A small motor turns a syringe pump's valve. This part passes its torque, 420 N mm either way, to the valve's stem, and shows a sensor the home position. Distances, in mm, run from the motor's face toward the valve.

- Motor shaft: 5 across, ends at 20 with a 0.4 chamfer, flat 2 from the axis.
- Stem: ends in a blade 2.5 thick, from 24.8 to 30.3. Seen from the valve, its middle plane lies 0.75 right of the axis. Users pull the valve off for cleaning, so the blade must slide out, find its way back and fit one way only.
- Home sensor: a fork from above, centred at 18, gap 3.4, tips 10 from the axis. At home its light passes, the blade stands upright and the shaft's flat faces up.
- Room: a 30 bore, from 4 to 30.7. The fork comes in through an opening in its top, 8 wide, from 11.3 to 24.8, once this part is on the shaft.

Moisture may reach it. We build 1,000 a year.

Blade slot, shaft seat and sensor flag must keep their angles to each other, so I make them in one piece. It is turned from 303 stainless steel, which cuts well and stands moisture; slot and flag gap are then milled.

The body is 14 mm across and 24 mm long. The shaft bottoms in a 14.5 mm deep bore, which sets the flag's place along the axis. An M3 set screw presses on the shaft's flat. It lies at 13.5, under the opening, and is tightened through it before the sensor goes on.

The slot is 2.9 mm wide, so the blade slides with 0.4 mm of play. It is 5.5 mm deep and takes 4.7 mm of the blade. It lies 0.75 mm off centre like the blade, so a valve turned by half a turn will not enter. Lead-ins of 0.9 mm guide the blade.

The flag is 28 mm across, 1 mm clear of the bore, and reaches 4 mm into the fork. A 3 mm gap in it marks home.

CAD program (CadQuery, mm):

```python
"""Coupling. z runs from its slotted end, 29.5 from the motor's face, toward the motor; x points up at home. The slot is off centre, so the valve goes on one way; the flag's gap marks home.
It is pushed on until the motor's shaft meets the flat floor of its bore."""

import cadquery as cq

PLATE_T = 12
SHAFT_D = 5
SHAFT_L = 20
BLADE_W, BLADE_OFF, BLADE_L, BLADE_PLAY, BLADE_LEAD = 2.5, 0.75, 5.5, 0.4, 0.9
MOUNT_L = 35
MOUNT_SENSOR = 17
COUPLING_Y, COUPLING_L, COUPLING_D, FLAG_D, FLAG_T, FLAG_GAP, FLAG_NOTCH = 17.5, 24, 14, 28, 1.2, 3, 2.5
FLAG_Z, COUPLING_SLOT_L, COUPLING_LOCK_Z = PLATE_T + MOUNT_SENSOR - COUPLING_Y, BLADE_L, 16
COUPLING_BORE_L = COUPLING_Y + COUPLING_L - (PLATE_T + MOUNT_L - SHAFT_L)

r, flag, near, far = COUPLING_D / 2, FLAG_D / 2, FLAG_Z - FLAG_T / 2, FLAG_Z + FLAG_T / 2
coupling = (
    cq.Workplane("XZ")
    .polyline([(0, 0), (r - 0.5, 0), (r, 0.5), (r, near), (flag, near), (flag, far), (r, far), (r, COUPLING_L - 0.5), (r - 0.5, COUPLING_L), (0, COUPLING_L)])
    .close()
    .revolve(360, (0, 0, 0), (0, 1, 0))
    .faces(">Z")
    .workplane()
    .cboreHole(SHAFT_D - 0.2, SHAFT_D + 0.02, COUPLING_BORE_L - 0.3, COUPLING_BORE_L)
)

slot = cq.Workplane("XY", origin=(0, BLADE_OFF, 0)).box(COUPLING_D + 1, BLADE_W + BLADE_PLAY, 2 * COUPLING_SLOT_L)
# lead-in
lead_in = cq.Workplane("YZ", origin=(0, BLADE_OFF, 0)).polygon(4, BLADE_W + BLADE_PLAY + 2 * BLADE_LEAD).extrude(r, both=True)
gap = cq.Workplane("XY", origin=(flag, 0, near)).slot2D(2 * FLAG_NOTCH + FLAG_GAP, FLAG_GAP).extrude(FLAG_T)
lock = cq.Workplane("YZ", origin=(0, 0, COUPLING_LOCK_Z)).circle(3 / 2).extrude(r)

result = coupling.cut(slot).cut(lead_in).cut(gap).cut(lock)
```
